- Job: carry a cam's force to a round stem, so that a quick-release coupling has no play.
- Stem: 30 mm diameter; its axis is the datum.
- A rubber pad, 2 mm thick, 9 mm wide along the stem and 48° round it, is bonded to this part's inner face. It is squeezed by 0.5 mm when shut.
- Guide: a window of 16.1 x 12.1 mm with 2.2 mm corners, the long side across the stem. It opens outward into a pocket of 19 x 14.4 mm with 2.2 mm corners, whose floor lies 19.5 mm from the axis. The housing is anodised aluminium.
- Cam: 4.5 mm radius, anodised aluminium, greased. Shut, it bears 21 mm from the axis; opening gives 0.85 mm of travel.
- Force: about 250 N.
- The part must not drop into the bore when the stem is out.
- 60 a year, used outdoors.

A greased cam slides on this piece at every use, so I choose brass, which runs well against aluminium and cannot rust. Wet brass does eat bare aluminium, so the cam and the housing need their anodising, and the grease must be renewed where the cam rubs. It is milled on a foot that is faced away last.

The body is 16 x 12 mm, 0.1 mm smaller than its window, so it slides freely. Its inner face is hollowed to a radius of 17 mm: the stem's 15 plus the pad's 2. The pad therefore has an even thickness, and 250 N on about 9 x 14 mm gives 2 N/mm².

From the middle of the hollow to the cam's face is 4.5 mm, which fills the space between squeezed pad and shut cam.

A flange of 18 x 13.6 mm, 1 mm thick, is wider than the window and keeps the shoe from dropping into the empty bore. When shut it stands 0.5 mm off the pocket's floor, so the force goes into the pad and not into the housing.

The part in CadQuery (millimetres):

```python
"""Shoe."""

import math
import cadquery as cq

STEM_D = 30
CAM_PIVOT = 26.5
CAM_R = 4.5
CAM_THROW = 1.1
CAM_PAST = 25
SHOE = (16, 12, 2.2)
SHOE_FLANGE = (18, 13.6, 2.2)
SHOE_FLANGE_T = 1
SHOE_PAD_T = 2
SHOE_SQUEEZE = 0.5
SHOE_AT = STEM_D / 2 + SHOE_PAD_T - SHOE_SQUEEZE
SHOE_L = round(CAM_PIVOT - CAM_THROW * math.cos(math.radians(CAM_PAST)) - CAM_R - SHOE_AT, 2)


def make_shoe():
    """Its hollow face touches z = 0, which lies 16.5 mm from the stem's axis when shut. The stem runs along y; the cam bears on the flange."""
    top = cq.Workplane("XY").workplane(offset=SHOE_L)
    body = top.rect(*SHOE[:2]).extrude(-SHOE_L - 2 * SHOE_PAD_T).edges("|Z").fillet(SHOE[2])
    flange = top.rect(*SHOE_FLANGE[:2]).extrude(-SHOE_FLANGE_T).edges("|Z").fillet(SHOE_FLANGE[2])
    hollow = (
        cq.Workplane("XZ")
        .center(0, -STEM_D / 2 - SHOE_PAD_T)
        .circle(STEM_D / 2 + SHOE_PAD_T)
        .extrude(SHOE[1], both=True)
    )
    return body.union(flange).cut(hollow)


result = make_shoe()
```
